This shell of an RJ45 socket clips from behind into openings 14.7 wide and 19.3 to 19.5 mm high, with a 14.5 x 16 face, catches 8 mm behind it and finger release. Measured from the face and the nose's middle, the plug cavity is 11.9 x 6.8, 8.9 deep, roof 2.7 up, with tab slots 6.3 and 4.06 wide ending 2.4 deep; from behind come eight 0.5 mm spring tips at 1.02 pitch, sloping at 24° and 3.6 up at 1.2 deep, a carrier 11.8 wide with rails 4 to 6.9 up, a 1.6 mm board seated 20 back (13.8 x 15.2, lugs 9.4 wide spanning 17.6), and a block with 12.1 high side cheeks from 16.8 back and four 1.5 wide hooks at ±6.05, outer faces ±8.85, catching at 16.4. It bears 100 N forwards from the board and 50 N rearwards from the hooks, indoors, V-0, 1,000,000 a year.

A shell that must also be its own spring calls for a tough plastic, so I mould it in V-0 PC-ABS with walls of about 1.1 mm. The cavity half leaves forwards, the core backwards, and two slides form catches and windows.

A fixed catch 1.5 mm high hooks one edge of the opening. The other edge bends a latch arm rooted at the rear, which gives 10.1 mm from barb to root. In the lowest opening the barb moves 1.07 mm: with 1.06 mm of thickness the strain is 1.5 × 1.06 × 1.07 / 10.1² = 1.7%. The arm's root has a 0.6 mm radius, and the nose stops it after about 2 mm.

The body widens to 16.2 mm behind the nose, so its shoulders stop the jack in the panel. Slots 0.6 mm wide in the front wall keep the spring tips apart, and a 0.4 mm chamfer leads them in. The rear face carries the board's lugs; ledges 1 mm thick hold the hooks.

CAD program (FreeCAD, mm):

```python
"""Housing."""

import FreeCAD as App
import Part
from FreeCAD import Vector
from math import cos, radians, tan, sqrt

DRAFT = 0.5
SLOPE = tan(radians(DRAFT))
WALL = 1.1
PLAY = 0.1
EDGE_R = 0.3
CORNER_R = 0.6
NOSE_W, NOSE_H, NOSE_L = 14.5, 16, 9.8
WIDTH, REAR = 16.4, 20
CATCH_X, CATCH_W, CREST = 8, 12.4, 0.5
CATCH_H, CATCH_RAMP = 1.5, 2.4  # fixed catch under the nose
LATCH_TIP, LATCH_TOP, LATCH_T, LATCH_R, BARB_TOP = 5.4, 11.1, 0.95, 0.8, 12.3
LATCH_SEAT, SWELL_X = 11.6, 11  # the arm swells behind its barb, and stays sprung against an opening of up to 19.5
LATCH_ROOT_R = 0.6
NECK_X, NECK_W = 14.8, 10.4
EAR_X, BAR_X = 17.5, 18.1
LEDGE_X, LEDGE_T = 16.6, 1  # the block's hooks catch here
FLARE_X, FLARE_Z = 17, 9.5
TONGUE_W = 14
CHEEK_X, CHEEK_H = 16.8, 12.1
CHAMBER_X = NOSE_L + WALL
PLUG_W, PLUG_H, PLUG_STOP, ROOF = 11.9, 6.8, 8.9, 2.7
TAB_W, TAB_H, LEVER_W, SHOULDER_X = 6.3, 1.5, 4.06, 2.4
PITCH, WAYS = 1.02, 8
PIN_Y = [PITCH * ((WAYS - 1) / 2 - n) for n in range(WAYS)]
BOARD_T = 1.6
SPRING_T = 0.4
SPRING_R = 1.6
LEAF_ANGLE = 24
KNEE_X = 7.1
KNEE_Z = 1.15
COMB_X, COMB_TOP, COMB_W, FUNNEL = 1, 6.6, 0.6, 5
SEAT_X, CHANNEL_W, CHANNEL_Z = 1.9, 9, 0.4
COMB_LEAD = 0.4  # a chamfer at each slot's mouth picks up the tip while it is still free
RAIL_LOW = 4
BLOCK_H = 20.4
HOOK_Y = 6.05
HOOK_W = 1.5
HOOK_Z = 7.8
HOOK_T = 1.05
HOOK_PLAY = 0.05
TONGUE_Z = HOOK_Z + HOOK_T + HOOK_PLAY  # the housing's bars and tongues clear the hooks


def skin(x):
    """Half the height of the housing at x."""
    return NOSE_H / 2 + SLOPE * x


def flank(x):
    """Half the width of housing and block at x: both are widest where they meet."""
    return WIDTH / 2 - SLOPE * abs(x - REAR)


def symmetric(*points):
    """An outline from its upper half."""
    return [(u, -v) for u, v in points] + list(points[::-1])


def leaf_z(x):
    """The underside of the springs' sloping leaves at x."""
    knee_r, angle = SPRING_R + SPRING_T, radians(LEAF_ANGLE)
    return KNEE_Z + knee_r - knee_r / cos(angle) + (KNEE_X - x) * tan(angle)


def prism(points, direction):
    """A closed outline, extruded."""
    return Part.Face(Part.makePolygon(points + points[:1])).extrude(direction)


def profile(width, *points):
    """A closed outline seen from the side, extruded to a width about the middle."""
    return prism([Vector(x, -width / 2, z) for x, z in points], Vector(0, width, 0))


def block(x, length, width, low, high, y=0):
    """A straight block from x, between two heights."""
    return Part.makeBox(length, width, high - low, Vector(x, y - width / 2, low))


def core(x, length, width, low, high, y=0, draft=DRAFT):
    """A block that widens on all sides away from x."""
    growth = abs(length) * tan(radians(draft))
    (x1, g1), (x2, g2) = sorted([(x, 0), (x + length, growth)])
    left, right = y - width / 2, y + width / 2
    wedge = Part.makeWedge(
        low - g1, x1, left - g1, left - g2, low - g2,
        high + g1, x2, right + g1, right + g2, high + g2,
    )
    # A wedge tapers along Y: turn Y to X, Z to Y and X to Z
    return wedge.rotated(Vector(0, 0, 0), Vector(1, 1, 1), 240)


def front(shape):
    """The foremost face."""
    return min(shape.Faces, key=lambda f: f.CenterOfMass.x)


latch_low, seat_low, catch_low = LATCH_TOP - LATCH_T, RAIL_LOW - 2 * PLAY, -skin(CATCH_X) - CATCH_H
floor, inside = ROOF - PLUG_H, skin(SEAT_X) - WALL

# Nose and body, rising to a bar at the rear
outline = symmetric((0, NOSE_W / 2 - SLOPE * NOSE_L), (NOSE_L, NOSE_W / 2), (NOSE_L, flank(NOSE_L)), (REAR, flank(REAR)))
plan = prism([Vector(x, y, -BLOCK_H) for x, y in outline], Vector(0, 0, 2 * BLOCK_H))
housing = profile(
    2 * WIDTH,
    (0, -skin(0)), (FLARE_X, -skin(FLARE_X)), (REAR, -FLARE_Z), (REAR, LATCH_TOP), (EAR_X, LATCH_TOP),
    (EAR_X, skin(EAR_X)), (0, skin(0)),
).common(plan).removeSplitter()
lengthwise = []
for e in housing.Edges:
    tangent = e.tangentAt(e.FirstParameter)
    if abs(tangent.x) > abs(tangent.z) + PLAY:
        lengthwise.append(e)
housing = housing.makeFillet(CORNER_R, lengthwise)
housing = housing.makeFillet(EDGE_R, front(housing).Edges)

# Latch, with eased corners and a round root
latch = profile(
    CATCH_W,
    (LATCH_TIP, latch_low), (EAR_X, latch_low - SLOPE * (EAR_X - LATCH_TIP)), (EAR_X, LATCH_TOP), (SWELL_X, LATCH_TOP),
    (CATCH_X, LATCH_SEAT), (CATCH_X, BARB_TOP), (CATCH_X - CREST, BARB_TOP), (LATCH_TIP, latch_low + CREST),
)
tip_edges = [e for e in latch.Edges if e.BoundBox.XMax < LATCH_TIP + PLAY and e.BoundBox.ZLength > PLAY]
latch = latch.makeFillet(LATCH_R, tip_edges)
ease = sqrt((BARB_TOP - LATCH_SEAT) ** 2 - (CREST / 2) ** 2)
for y in (-CATCH_W / 2, CATCH_W / 2):
    notch = [
        Vector(LATCH_TIP, y - CREST / 2, BARB_TOP),
        Vector(LATCH_TIP, y, BARB_TOP - ease),
        Vector(LATCH_TIP, y + CREST / 2, BARB_TOP),
    ]
    latch = latch.cut(prism(notch, Vector(CATCH_X - LATCH_TIP, 0, 0)))
gap = profile(
    NECK_W,
    (NECK_X, skin(NECK_X)), (BAR_X, skin(BAR_X)), (BAR_X, latch_low - SLOPE * (BAR_X - LATCH_TIP)),
    (NECK_X, latch_low - SLOPE * (NECK_X - LATCH_TIP)),
)
root_edges = [e for e in gap.Edges if e.BoundBox.XMin > BAR_X - PLAY and e.BoundBox.YLength > PLAY]
gap = gap.makeFillet(LATCH_ROOT_R, root_edges)
housing = housing.fuse(latch).cut(gap)

# Fixed catch and lower bar
catch = profile(
    CATCH_W,
    (CATCH_X - CATCH_RAMP, WALL / 2 - skin(0)), (CATCH_X - CATCH_RAMP, -skin(CATCH_X)), (CATCH_X - CREST, catch_low),
    (CATCH_X, catch_low), (CATCH_X, WALL / 2 - skin(0)),
)
housing = housing.fuse(catch)
housing = housing.fuse(block(EAR_X, REAR - EAR_X, TONGUE_W, -BLOCK_H / 2, (WALL - NOSE_H) / 2))

# Tongues over the board's edges
housing = housing.fuse(block(REAR, BOARD_T - PLAY, TONGUE_W, -BLOCK_H / 2, -TONGUE_Z))
housing = housing.fuse(block(REAR, BOARD_T - PLAY, TONGUE_W, TONGUE_Z, LATCH_TOP))

# Plug cavity and the slot for the plug's tab, with a lead-in
housing = housing.cut(core(PLUG_STOP, -PLUG_STOP, PLUG_W, floor, ROOF))
housing = housing.cut(block(0, SHOULDER_X, TAB_W, floor - TAB_H, floor))
housing = housing.cut(block(0, SHOULDER_X, LEVER_W, -inside, floor))
housing = housing.removeSplitter()
mouth = min(front(housing).Wires, key=lambda w: w.BoundBox.DiagonalLength)
housing = housing.makeChamfer(EDGE_R, mouth.Edges)

# Cored from behind: carrier's seat, corner pockets, room behind the shoulders, chamber
housing = housing.cut(core(SEAT_X, CHAMBER_X - SEAT_X, PLUG_W, seat_low, inside))
housing = housing.cut(core(SEAT_X, CHAMBER_X - SEAT_X, CHANNEL_W, CHANNEL_Z, RAIL_LOW))
pocket_in, pocket_out = TAB_W / 2 + WALL + PLAY, PLUG_W / 2
for side in (-1, 1):
    housing = housing.cut(
        core(SEAT_X, CHAMBER_X - SEAT_X, pocket_out - pocket_in, -inside, floor - WALL, y=side * (pocket_in + pocket_out) / 2)
    )
housing = housing.cut(core(SHOULDER_X, CHAMBER_X - SHOULDER_X, TAB_W, WALL - skin(SHOULDER_X), CHANNEL_Z - WALL))
housing = housing.cut(
    core(CHAMBER_X, REAR - CHAMBER_X, 2 * (flank(CHAMBER_X) - WALL), WALL - skin(CHAMBER_X), skin(CHAMBER_X) - WALL)
)

# Funnelled slots guide the springs' tips; their floor leads them in and holds the preload
lead_x = SEAT_X - COMB_LEAD
mouth_z = leaf_z(lead_x) - COMB_LEAD
for y in PIN_Y:
    housing = housing.cut(core(COMB_X, SEAT_X - COMB_X, COMB_W, mouth_z, COMB_TOP, y=y, draft=FUNNEL))
housing = housing.fuse(profile(
    CHANNEL_W,
    (COMB_X, ROOF + PLAY), (SEAT_X, ROOF + PLAY), (SEAT_X, mouth_z), (lead_x, leaf_z(lead_x)), (COMB_X, leaf_z(COMB_X)),
))

# Windows, ways and ledges for the block's hooks, notches for its cheeks
window_w = (TONGUE_W - NECK_W) / 2
for side in (-1, 1):
    y = side * (NECK_W + window_w) / 2
    housing = housing.cut(block(NECK_X, EAR_X - NECK_X, window_w, -BARB_TOP, BARB_TOP, y=y))
    housing = housing.cut(block(EAR_X, BAR_X - EAR_X, window_w, TONGUE_Z + LEDGE_T, LATCH_TOP, y=y))
    housing = housing.cut(block(EAR_X, REAR - EAR_X, window_w, -TONGUE_Z, TONGUE_Z, y=y))
    for low in (-TONGUE_Z - LEDGE_T, TONGUE_Z):
        housing = housing.fuse(block(LEDGE_X, EAR_X - LEDGE_X, HOOK_W, low, low + LEDGE_T, y=side * HOOK_Y))
housing = housing.cut(
    core(CHEEK_X - PLAY, REAR - CHEEK_X + PLAY, 2 * WIDTH, -CHEEK_H / 2 - PLAY, CHEEK_H / 2 + PLAY)
)

result = housing.removeSplitter()
Part.show(result)
```
